- Joins a drone's lift motor to its arm and houses the speed controller.
- Datum: rotor axis (z up) crossing the arm's axis; the arm lies toward −x.
- Arm tube: 40 mm, ending at x = −69, with a 4.1 mm hole underneath at x = −88. A separate upper clamp half leaves a 1 mm gap; M3 screws at x = −101 and −91, y = ±27.5.
- Motor post: 43 mm flange at z = 4 with a 27.9 mm pilot, 2 mm deep; four M3 screws from below, radius 17.8, at 45°.
- Cover below: seats at z = −17; M3 screws at (±20, ±26). The controller on it is 68 × 36 mm, reaches z = −5 and is potted; water that runs in beside the motor's wires drains through the cover.
- An XT60 plug passes out toward the arm through a hole that a 13 × 20 mm oval grommet then seals; three motor wires come down at x = 28.
- The motor's 89 mm ring spins above z = 6.5.
- Load: 150 N up, 5.5 N m about z. Outdoors, wet.
- 4,000 a year.

Housing, half a tube clamp and a motor seat in one piece suit die casting, and 4,000 a year carries the die. I use A380, painted, because its copper makes it corrode in the wet.

The pod is 90 mm across with a 3 mm deck. Its side walls are 1.8 mm at the rim and about 3 mm at the deck, because both faces have draft. The deck's top at z = 4 leaves 2.5 mm under the spinning ring, where cooling air can enter.

Lift bends the clamp with 150 N × 88 mm = 13 N m. Flanges therefore run from its screw ears into both sides of the pod. The die parts at the clamp's face, half a millimetre below the tube's axis. A cast 4 mm peg enters the tube's hole and fixes the motor upright.

The motor's seat must be true, so it is bored to 28 mm; this also removes the casting's gate. The plug's opening is milled and the screw holes are drilled. Four bosses reach down to the cover's plane, so its screws don't bend it.

The part in CadQuery (millimetres):

```python
"""Motor mount."""

from math import acos, atan2, cos, hypot, sin
import cadquery as cq

TUBE_D = 40
TUBE_WALL = 1.5
KEY_D = 4
POD_D = 90
POD_TOP = 4
POD_BOTTOM = -17
POD_DECK = 3
NECK_X, NECK_W, CRADLE_X, CRADLE_D, PINCH = -68, 50, -108, 46, 0.5
EAR_X = -96
EAR_SPAN = 65
EAR_BOSS = 13
WEB_END = -40
WEB_T = 3.5
CAP_BOLTS = [(EAR_X + x, y) for x in (-5, 5) for y in (-27.5, 27.5)]
KEY_X = -88
COVER_BOLTS = [(x, y) for x in (-20, 20) for y in (-26, 26)]
COVER_BOSS = 7.6  # the mount's bosses meet the cover's in the plane of the pod's rim
LEAD_Z, LEAD_D, LEAD_W, PHASE_X = -8, 13, 20, 28  # the lead's opening passes an XT60 plug
POST_SEAT = 28
POST_BOLT_R = 17.8
PITCH = {3: 0.5, 4: 0.7, 5: 0.8, 6: 1}


def level(z, up, x=0):
    """A workplane at height z, facing up (1) or down (-1)."""
    return cq.Workplane(cq.Plane((x, 0, z), (1, 0, 0), (0, 0, up)))


def pad(w, h, r):
    return cq.Sketch().rect(w, h).vertices().fillet(r).reset()


def tapped_hole(d, depth, thread, up):
    """The cutter of a drilled hole, tapped so deep; d is the thread's size."""
    r = (d - PITCH[d]) / 2
    points = [(0, 0), (d / 2, 0), (d / 2, thread), (r, thread), (r, depth), (0, depth + 0.6 * r)]
    return (
        cq.Workplane("XZ")
        .polyline([(x, up * z) for x, z in points])
        .close()
        .revolve(360, (0, 0, 0), (0, 1, 0))
    )


def teardrop(inset):
    """The pod's plan."""
    r, x, y = POD_D / 2 - inset, NECK_X + inset, NECK_W / 2 - inset
    touch = atan2(y, x) - acos(r / hypot(x, y))
    a, b = (r * cos(touch), r * sin(touch)), (r * cos(touch), -r * sin(touch))
    return (
        cq.Sketch()
        .segment(a, (x, y))
        .segment((x, y), (x, -y))
        .segment((x, -y), b)
        .arc(b, (r, 0), a)
        .assemble()
        .vertices("<X")
        .fillet(2)
        .reset()
    )


def saddle(end, ear):
    """Lower half of the tube clamp, not yet hollowed."""
    block = level(-PINCH, -1, (end + CRADLE_X) / 2).rect(end - CRADLE_X, 60).extrude(25, taper=1.5)
    ears = level(-PINCH, -1, EAR_X).placeSketch(pad(20, EAR_SPAN, 4)).extrude(ear, taper=2.5)
    return (
        cq.Workplane("YZ", origin=(CRADLE_X - 1, 0, 0))
        .circle(CRADLE_D / 2)
        .extrude(60)
        .intersect(block)
        .union(ears)
    )


def side_webs(start, end, z, up):
    """The plan of the flanges that run from the clamp's ears to the pod."""
    return level(z, up, (start + end) / 2).placeSketch(pad(end - start, EAR_SPAN - 3, 1.5))


def tube_room():
    start, h = CRADLE_X - 5, TUBE_D / 2 + 1
    lean = 0.045 * h
    side = (
        cq.Workplane("XZ")
        .polyline([(start - 1, -h), (NECK_X - lean, -h), (NECK_X + lean, h), (start - 1, h)])
        .close()
        .extrude(TUBE_D, both=True)
    )
    return cq.Workplane("YZ", origin=(start, 0, 0)).circle(TUBE_D / 2).extrude(60).intersect(side)


def pod_room():
    return (
        level(POD_BOTTOM, 1)
        .placeSketch(teardrop(2.2))
        .extrude(POD_TOP - POD_DECK - POD_BOTTOM, taper=2.5)
        .faces(">Z")
        .edges()
        .fillet(1)
    )


ceiling = POD_TOP - POD_DECK

# pod, clamp and webs
part = (
    level(-PINCH, 1)
    .placeSketch(teardrop(0))
    .extrude(POD_TOP + PINCH, taper=3)
    .union(level(-PINCH, -1).placeSketch(teardrop(0)).extrude(-PINCH - POD_BOTTOM, taper=1.3))
    .union(saddle(NECK_X + 2.4, 6))
    .union(side_webs(EAR_X, WEB_END, -PINCH, -1).extrude(WEB_T, taper=3))
    .union(side_webs(NECK_X, WEB_END, -PINCH, 1).extrude(POD_TOP + PINCH, taper=3))
)

# bosses of the cap's bolts, with their ribs
part = part.union(
    level(-PINCH, -1).pushPoints(CAP_BOLTS).circle(3.5).extrude(EAR_BOSS, taper=2)
).union(
    level(-PINCH, -1)
    .pushPoints([(x, 0.8 * y) for x, y in CAP_BOLTS])
    .rect(3, 12)
    .extrude(EAR_BOSS - 1, taper=2)
)

part = part.cut(pod_room()).cut(tube_room())

# key and the cover's bosses
part = part.union(
    level(-TUBE_D / 2 - 0.1, 1, KEY_X).circle(KEY_D / 2).extrude(TUBE_WALL, taper=2)
).union(
    level(ceiling, -1)
    .pushPoints(COVER_BOLTS)
    .circle(COVER_BOSS / 2)
    .extrude(ceiling - POD_BOTTOM, taper=1.5)
)

# openings for the phase wires, the post and the lead
part = (
    part.cut(level(POD_TOP, -1, PHASE_X).circle(LEAD_D / 2).extrude(POD_DECK, taper=6))
    .cut(level(ceiling, 1).circle(POST_SEAT / 2).extrude(POD_DECK))
    .cut(
        cq.Workplane("YZ", origin=(NECK_X - 1, 0, LEAD_Z))
        .slot2D(LEAD_W, LEAD_D)
        .extrude(6)
    )
)

# bolt holes
for x, y in CAP_BOLTS:
    part = part.cut(tapped_hole(3, 9, 7.5, -1).translate((x, y, -PINCH)))
for x, y in COVER_BOLTS:
    part = part.cut(tapped_hole(3, 10.5, 9, 1).translate((x, y, POD_BOTTOM)))
part = part.cut(
    level(POD_TOP, -1).polarArray(POST_BOLT_R, 45, 360, 4).circle(3.4 / 2).extrude(4)
)

result = part
```
